Users open a robot's wire feeder daily to thread wire. Design its door, which closes the near side and half the top. Datum: the box's front lower edge on its middle plane; x runs back, z up, the near side is −y.

- Box: 271 mm long. Its end walls reach y = −90, rise to z = 181, slope at 45° to y = −65, and are level at z = 206.5 up to the middle.
- A fixed panel covers the other half of the top and ends at y = 0.5.
- Two hinges lie on top, pins over y = 0, at x = 56 and 208. Each leaf has two countersunk M5 holes at ±24 mm, 12.5 mm from the pin.
- A snap-in latch, 30 × 48 mm, for 1.5 mm sheet, centred at x = 135, z = 33 in the near side.
- Opens 180° by hand; dust and spatter.
- 300 a year.

The latch snaps into 1.5 mm sheet, so the whole door is 1.5 mm DC01, laser-cut, folded and powder coated. Two 45° bends with a 1.5 mm inside radius follow the end walls: up the side, over the slope, and in across the top. It weighs about 0.9 kg, easy to lift with one hand.

Outside, the side stands at y = −92, which leaves 0.5 mm between door and box for coating. A bend half a degree off moves the side's lower edge by 1.6 mm, more than this gap, but the sheet springs that far under about 13 N, so the door still closes by hand. The top rests on the walls and ends at y = −0.5, 1 mm from the fixed panel. Beside the hinges, dust and spatter would fall through this gap into the box. The fixed panel's designer is therefore asked for a strip of 1 mm sheet, 12 mm wide and 265 mm long, glued under that panel's edge between the end walls after coating. It reaches 5 mm under the door, clear of the hinges' nuts, and the door lifts off it as it opens.

An M5 thread cut in 1.5 mm sheet would have fewer than two turns. The four hinge holes are therefore 6.4 mm, for clinch nuts. The latch window is 30.3 × 48.3 mm.

With the door open, the side's two lower corners stand 216 mm above the box, where square ones could cut a user's hands or face. Both are therefore rounded to a 5 mm radius, and all edges are deburred ahead of coating.

The model, in build123d:

```python
"""Feeder door."""

from typing import NamedTuple
from build123d import *

X, Y, Z = Vector(1, 0, 0), Vector(0, 1, 0), Vector(0, 0, 1)
PITCH = {2: 0.4, 3: 0.5, 4: 0.7, 5: 0.8, 6: 1, 8: 1.25, 10: 1.5, 20: 2.5}
CLINCH_HOLE = 6.4
FEEDER_L, FEEDER_W, FEEDER_H, FEEDER_BEVEL = 271, 184, 208, 26
SHEET_T, BEND_R = 1.5, 1.5
HINGE_X = (56, 208)
HINGE_SCREW = (24, 12.5)
LATCH_X = 135
LATCH_Z = 33
LATCH_SIZE = (30, 48)


def facing(way, at=(0, 0, 0)):
    """The plane through at whose normal is way."""
    return Plane(Vector(at), x_dir=Y if abs(way.X) > 0.9 else X, z_dir=way)


def side_plane(y):
    """The plane at y on which a sketch's x and y are the piece's x and z."""
    return Plane.XZ.offset(-y)


def polygon(points):
    return Face(Wire.make_polygon([(x, y, 0) for x, y in points]))


def rounded(w, h, r, at=(0, 0)):
    with BuildSketch() as sketch:
        with Locations(at):
            if w == h == 2 * r:
                Circle(r)
            elif min(w, h) == 2 * r:
                SlotOverall(max(w, h), 2 * r, rotation=0 if w > h else 90)
            elif r:
                RectangleRounded(w, h, r)
            else:
                Rectangle(w, h)
    return sketch.face()


def strip(line, t=SHEET_T, r=BEND_R):
    """The section of a folded sheet: its thickness lies left of line, each corner is a bend."""
    line = [Vector(p) for p in line]
    ways = [(b - a).normalized() for a, b in zip(line, line[1:])]
    lefts = [Z.cross(w) for w in ways]
    other = [p + (a + b) * (t / (1 + a.dot(b))) for p, a, b in zip(line, lefts[:1] + lefts, lefts + lefts[-1:])]
    face = Face(Wire.make_polygon(line + other[::-1]))
    for k in range(1, len(line) - 1):
        turns_left = ways[k - 1].cross(ways[k]).Z > 0
        for point, radius in ((line[k], r + t * turns_left), (other[k], r + t * (not turns_left))):
            face = face.fillet_2d(radius, [face.vertices().sort_by_distance(point)[0]])
    return face


def prism(face, plane, a, b, mode=Mode.ADD):
    """Extrudes a sketch on plane from a to b along its normal."""
    return extrude(plane.offset(a) * face, b - a, dir=plane.z_dir, mode=mode)


class Holes(NamedTuple):
    """Holes of one size; points are their mouths, way leads out. Kinds: through, blind, tap, tap through, ream, ream through, sink."""

    points: list
    way: Vector
    d: float
    depth: float
    kind: str = "through"

    @property
    def drill(self):
        """Diameter and depth of the drilled hole."""
        if self.kind == "tap":
            return round(self.d - PITCH[self.d] + 0.001, 1), self.depth + 3 * PITCH[self.d]
        if self.kind == "tap through":
            return round(self.d - PITCH[self.d] + 0.001, 1), self.depth
        if self.kind.startswith("ream"):
            return round(self.d - (0.2 if self.d <= 13 else 0.5), 1), self.depth + 0.5 * (self.kind == "ream")
        return self.d, self.depth

    def cutters(self):
        r, (d, deep), above = self.d / 2, self.drill, 0 if self.kind == "sink" else 0.5
        end = [(d / 2, -self.depth), (d / 2, -deep), (0, -deep - 0.3 * d)] if self.kind in ("tap", "ream") else [(0, -self.depth - 0.3 * d * (self.kind == "blind"))]
        section = Plane.XZ * polygon([(0, above), (r, above), (r, -self.depth), *end])
        return [facing(self.way, p) * Solid.revolve(section, 360, Axis.Z) for p in self.points]

    def reversed(self, thickness):
        """The same through holes, seen from the other face."""
        return Holes([Vector(p) - self.way * thickness for p in self.points], -self.way, self.d, thickness)

    def screws(self, frame, grip):
        """Places of the screws that go into these holes through grip."""
        return [frame * facing(self.way, Vector(p) + self.way * grip).location for p in self.points]

    def threads(self):
        return [{"male": False, "d": self.d, "pitch": PITCH[self.d], "from": list(Vector(p)), "to": list(Vector(p) - self.way * self.depth)} for p in self.points]


def machine(*features):
    """Cuts holes and pockets into the piece that is being built."""
    for feature in features:
        add(feature.cutters(), mode=Mode.SUBTRACT)


FEEDER_HALF = FEEDER_W / 2
DOOR_GAP = 0.5
CORNER_R = 5  # on the side's lower corners, which stand free with the door open


def hinge_holes(j):
    return Holes([(x + i * HINGE_SCREW[0], j * HINGE_SCREW[1], FEEDER_H) for x in HINGE_X for i in (-1, 1)], Z, CLINCH_HOLE, 2)


def feeder_side(j):
    line = [(j * FEEDER_HALF, 0), (j * FEEDER_HALF, FEEDER_H - FEEDER_BEVEL), (j * (FEEDER_HALF - FEEDER_BEVEL), FEEDER_H), (j * DOOR_GAP, FEEDER_H)]
    return strip(line[::j])


with BuildPart() as door:
    prism(feeder_side(-1), Plane.YZ, 0, FEEDER_L)
    fillet(door.edges().filter_by(Axis.Y).group_by(Axis.Z)[0], CORNER_R)
    prism(rounded(LATCH_SIZE[0] + 0.3, LATCH_SIZE[1] + 0.3, 0, (LATCH_X, LATCH_Z)), side_plane(-FEEDER_HALF), -3, 1, Mode.SUBTRACT)
    machine(hinge_holes(-1))

result = door.part
```
